Guests take food from this lift-out tray, which carries 10 kg and must hold a 400 × 300 mm serving tray with room to spare. Its datum is the robot's turning axis, x rearward: it rests 10.5 mm below its rim on a 5 mm plate, 440 × 400 mm, that narrows to 381 mm behind x −25.5, keeps 1.5 mm inside the hem's curve from x 93 rearward, and has a 40 mm wide spine reaching to x ±249.5. Beside the spine the plate has four openings, the largest 178 × 136 mm. A 1.5 mm silicone mat lies on the tray's floor. Uprights stand on both sides from x −19 to 91, their inner faces at y ±197, and the tray has to come out forward between them by hand. Nothing may reach beyond a radius of 350 mm when the robot turns. It is washed daily, used indoors, and needed 800 times a year.

The supporting plate carries the weight, so the tray can be a thin skin that locates itself, contains spills and bridges the plate's openings. All 10 kg spread over the largest opening would bend 3 mm of ABS by about 1.6 mm, at 3.5 MPa against a strength of some 40 MPa. It is vacuum-formed in black ABS with a 3 mm wall, a process whose tool suits 800 a year.

In plan it is 508 mm long and 506 mm wide ahead of the uprights. Behind its shoulders it is 390 mm wide, 2 mm clear of each upright, so it slides out to the front. The ends are rounded by 55 mm, which keeps the corners within a radius of 317 mm.

The hem is 15 mm deep and drops 4.5 mm past the plate's upper face. With 1.5 mm of play it holds the tray in every level direction, yet a short lift frees it. No fastener is needed.

The floor lies 7.5 mm below a rim 10 mm wide, which leaves 6 mm above the mat, enough to stop a sliding plate or a small spill. Walls have 4 degrees of draft outside and 25 inside, with rounded edges that are easy to wipe.

CAD program (CadQuery, mm):

```python
"""Tray."""

import math
import cadquery as cq

SIDES = (-1, 1)  # left, right
WALL = 3  # formed ABS
FRONT_X, REAR_X = -19, 91
INNER_Y = 197
TRAY_HALF, TRAY_EDGE, TRAY_DEPTH, TRAY_RIM, TRAY_ROUND, TRAY_DRAFT, TRAY_BANK = 254, 15, 7.5, 10, 5, 4, 25
TRAY_FRONT, TRAY_REAR = (208, 243, 253), 180  # half widths along the bowed front side, and at the rear end
TRAY_CORNER, NOTCH_GAP, NOTCH_R, SHOULDER_R = 55, 2, 3, 18


def tan(angle):
    return math.tan(math.radians(angle))


def cos(angle):
    return math.cos(math.radians(angle))


def nearest(shapes, *point):
    return min(shapes, key=lambda shape: (shape.Center() - cq.Vector(*point)).Length)


def tray_outline():
    """Behind its shoulders a tray is no wider than the gap between the uprights, so that it slides out to the front."""
    front, rear, waist = FRONT_X - NOTCH_GAP, REAR_X + NOTCH_GAP, INNER_Y - NOTCH_GAP
    bow = (front - TRAY_HALF) / 2
    # middle of the arc that leaves the waist straight to the rear
    length, drop = TRAY_HALF - rear, waist - TRAY_REAR
    radius = (length**2 + drop**2) / (2 * drop)
    half_angle = math.asin(length / radius) / 2
    mid_x, mid_y = rear + radius * math.sin(half_angle), waist - radius * (1 - math.cos(half_angle))
    wire = (
        cq.Workplane("XY")
        .moveTo(-TRAY_HALF, -TRAY_FRONT[0])
        .threePointArc((bow, -TRAY_FRONT[1]), (front, -TRAY_FRONT[2]))
        .lineTo(front, -waist)
        .lineTo(rear, -waist)
        .threePointArc((mid_x, -mid_y), (TRAY_HALF, -TRAY_REAR))
        .lineTo(TRAY_HALF, TRAY_REAR)
        .threePointArc((mid_x, mid_y), (rear, waist))
        .lineTo(front, waist)
        .lineTo(front, TRAY_FRONT[2])
        .threePointArc((bow, TRAY_FRONT[1]), (-TRAY_HALF, TRAY_FRONT[0]))
        .close()
        .val()
    )
    outline = cq.Face.makeFromWires(wire)
    for corners, radius in (
        ([(-TRAY_HALF, TRAY_FRONT[0]), (TRAY_HALF, TRAY_REAR)], TRAY_CORNER),
        ([(front, waist)], NOTCH_R),
        ([(front, TRAY_FRONT[2])], SHOULDER_R),
    ):
        outline = outline.fillet2D(radius, [nearest(outline.Vertices(), x, s * y, 0) for x, y in corners for s in SIDES])
    return outline.outerWire()


def inset_outline(amount):
    outline = tray_outline()
    return cq.Sketch().face(outline.offset2D(-amount, "arc")[0] if amount else outline)


def tray_body(inset, below):
    """The top of the rim is z = 0."""
    edge, bank = inset / cos(TRAY_DRAFT) - below * tan(TRAY_DRAFT), TRAY_RIM - inset * tan(45 - TRAY_BANK / 2)
    foot, hollow = inset_outline(edge), inset_outline(bank)
    pocket = cq.Workplane("XY", origin=(0, 0, -inset)).placeSketch(hollow).extrude(-TRAY_DEPTH, taper=TRAY_BANK)
    return (
        cq.Workplane("XY", origin=(0, 0, -TRAY_EDGE - below))
        .placeSketch(foot)
        .extrude(TRAY_EDGE + below - inset, taper=TRAY_DRAFT)
        .cut(pocket)
        .faces(">Z")
        .edges()
        .fillet(TRAY_ROUND - inset)
        .faces("|Z")
        .faces(">Z[-2]")  # floor of the hollow
        .edges()
        .fillet(WALL + inset)
    )


outside, inside = tray_body(0, 0), tray_body(WALL, 1)
result = outside.cut(inside)
```
